A coil spring has to press a small wire onto the gate of a thyristor chip, and this part stands between the two. It must also insulate the wire from the spring, which touches live copper.

Measured from the chip's face, along the gate's axis:
- The bore is 4 mm across, open toward the chip, with its floor at 4.4 mm.
- The wire has a head, 1.5 mm across and 0.3 mm thick, lying on the gate. From it the 0.6 mm wire rises, bends with 0.7 mm radius and leaves sideways, axis at 1.4 mm. From the bend on it wears a soft sleeve, 1.2 mm across.
- The spring is 3 mm outside, of 0.3 mm wire, 1.8 mm long when fitted, and gives 2.5 N.

Temperature reaches 125 °C for years. The wire is laid in after this part and fixed further out; one of the bores is then turned to face down, and nothing may drop out. 40,000 a year.

The height follows from the stack in the bore: 4.4 - 0.3 - 1.8 = 2.3 mm. If the plastic crept, the spring would lose force, so I take PPS-GF40, which stays stiff at 125 °C and fills small moulds well.

The body is 3.8 mm across and slides freely in the 4 mm bore. A slot, 1 mm wide and 1.6 mm high, runs from just past the centre out through one side. It straddles the bend, so the body presses on the head's shoulders and clears the bare wire by 0.2 mm. The slot's roof, 1.9 mm from the chip, does squeeze the top of the soft sleeve by 0.1 mm; what little force that takes goes down the wire to the head as well. The slot is narrower than the 1.2 mm sleeve and grips it, which keeps the plunger on the wire when the bore is turned over. Above the slot, 0.7 mm of solid plastic parts wire and spring.

On the back a pip, 2.2 mm across and 0.8 mm high, centres the spring, whose bore is 2.4 mm. Slot and pip both open along the axis, so a plain two-part mould does it.

The part in build123d (millimetres):

```python
"""Gate plunger. It straddles the gate wire's bend and presses on the head; the pip centres the spring.

z = 0 is the face on the wire's head, 0.3 mm from the chip's face; z runs away from the chip.
"""

from build123d import *

UP = (Align.CENTER, Align.CENTER, Align.MIN)
PLAY = 0.2
GATE_HEAD_H = 0.3
GATE_RISE = 1.4
GATE_BORE = 4
PLUNGER_H, PIP_H, SADDLE_W = 2.3, 0.8, 1  # its slot grips the soft sleeve
COIL_D = 3
COIL_WIRE = 0.3


def plunger_slot():
    with BuildPart() as slot:
        with BuildSketch():
            with Locations((GATE_BORE / 2, 0)):
                SlotCenterToCenter(GATE_BORE, SADDLE_W)
        extrude(amount=GATE_RISE + SADDLE_W / 2 - GATE_HEAD_H)
    return slot.part


with BuildPart() as part:
    Cylinder((GATE_BORE - PLAY) / 2, PLUNGER_H, align=UP)
    Cylinder((COIL_D - PLAY) / 2 - COIL_WIRE, PLUNGER_H + PIP_H, align=UP)
    add(plunger_slot(), mode=Mode.SUBTRACT)

result = part.part
```
